Three servo motors drive a robot's wrist from the open rear of its forearm, and one part must hold them there. From the middle motor's axis, the others lie 152 mm above and below. Each has a 142 mm square flange, a 130 mm spigot and four M10 screws on a 165 mm circle, in flange slots that let it shift 4 mm up or down. The middle one must be centred exactly; the outer two shift 4 mm up or down to tension their belts. The forearm offers eight M8 threads, 74 mm to each side at 76 and 228 mm up and down, and two 8 mm pins, at 74 mm on opposite sides, one 152 mm up and one 152 mm down. The upper belt, 85 mm across its loop, runs to the middle axis and stands 12 mm out of the forearm's face. A box bracket needs two M10 threads, 50 mm to each side and 268 mm down. Each motor weighs 12.6 kg. Yearly number: 400.

A flat plate closes the forearm and can come off, so pulleys and belts go in through the open end first. I cut it from 20 mm 6061-T6 by laser, 180 × 596 mm, and finish the seats on the mill. At 20 mm, the M10 threads are two diameters deep, and the plate weighs about 3.3 kg; steel would weigh over 9.

The middle opening is bored to 130 H7 and centres its motor. The outer two are upright slots, 131 mm wide and 138 mm high, which gives their spigots the 4 mm of travel each way.

The M8 heads are sunk 9 mm, so the rear face stays clear for the motors and the bracket. Two reamed 8 mm holes fix the plate's place. They are why the outer openings are slots: round ones of 138 mm would leave only 1 mm of metal beside each hole, too little to ream against or to hold a pin. The slots leave 4.5 mm.

The upper belt runs partly inside the plate's thickness. A pocket 94 mm wide and 15 mm deep on the forearm side clears it by 3 mm behind and 4.5 mm at each side. It leaves the narrow bridge between the middle and upper openings only 5 mm thick; the 24.5 mm strips at the sides carry the load.

CAD program (CadQuery, mm):

```python
"""Motor plate. The origin lies on the middle motor's axis, in the face that meets the forearm; +z points to the motors and +y down.
WRIST_MOTORS and BRACKET_SCREWS count upward. A4 is the lower motor, A5 the upper and A6 the middle one."""

import math
import cadquery as cq

LEAD = 0.8
EDGE_BREAK = 0.4
CLEAR = {3: 3.4, 4: 4.5, 5: 5.5, 6: 6.6, 8: 9, 10: 11, 12: 13.5, 16: 17.5, 24: 26}
ARM_REAR = -165
PLATE_WIDE, PLATE_HIGH, PLATE_CORNER, PLATE_THICK, MOTOR_PITCH = 180, 596, 24, 20, 152
PLATE_SCREWS, PLATE_PINS = [(y, z) for y in (-74, 74) for z in (-228, -76, 76, 228)], [(74, -MOTOR_PITCH), (-74, MOTOR_PITCH)]
ARM_BELTS = {"A4": -151, "A5": -177}
MOTOR_SHIFT = 4
MOTOR_SPIGOT, MOTOR_PCD, MOTOR_M = 130, 165, 10


def polar(radius, angle, about=(0, 0)):
    return (about[0] + radius * math.cos(math.radians(angle)), about[1] + radius * math.sin(math.radians(angle)))


def ring(pcd, count, about=(0, 0)):
    return [polar(pcd / 2, 180 / count + 360 * k / count, about) for k in range(count)]


WRIST_MOTORS = {"A4": -MOTOR_PITCH, "A5": MOTOR_PITCH, "A6": 0}
BRACKET_SCREWS = [(50, 30 - PLATE_HIGH / 2), (-50, 30 - PLATE_HIGH / 2)]

plate = (
    cq.Workplane("XY")
    .box(PLATE_WIDE, PLATE_HIGH, PLATE_THICK, centered=(True, True, False))
    .edges("|Z").fillet(PLATE_CORNER)
    .faces("|Z").edges().chamfer(EDGE_BREAK)
)

# A6 motor spigot
plate = plate.faces(">Z").workplane(origin=(0, 0, 0)).hole(MOTOR_SPIGOT)

# Room to tension the belts
# Upright slots: round openings would leave only 1 mm of metal beside the pins
plate = (
    plate.faces(">Z").workplane(origin=(0, 0, 0))
    .pushPoints([(0, WRIST_MOTORS[axis]) for axis in ARM_BELTS])
    .slot2D(MOTOR_SPIGOT + 2 * MOTOR_SHIFT, MOTOR_SPIGOT + 1, 90)
    .cutThruAll()
)

# Lead round the rims of the three openings
plate = (
    plate.faces(">Z")
    .edges(cq.selectors.BoxSelector((-80, -240, PLATE_THICK - 0.1), (80, 240, PLATE_THICK + 0.1)))
    .chamfer(LEAD)
)

# Way of the A5 belt; its corners fall within the openings
plate = (
    plate.faces("<Z").workplane(origin=(0, -MOTOR_PITCH / 2, 0))
    .rect(94, 90)
    .cutBlind(-(ARM_REAR - ARM_BELTS["A5"] + 3))
)

result = (
    plate.faces(">Z").workplane(origin=(0, 0, 0))
    # housing screws and their seats
    .pushPoints(PLATE_SCREWS).cboreHole(CLEAR[8], 15, 9)
    # pins
    .pushPoints(PLATE_PINS).hole(8)
    # motor screws
    .pushPoints([place for z in WRIST_MOTORS.values() for place in ring(MOTOR_PCD, 4, (0, z))]).hole(MOTOR_M)
    # box bracket
    .pushPoints([(y, -z) for y, z in BRACKET_SCREWS]).hole(10)
)
```
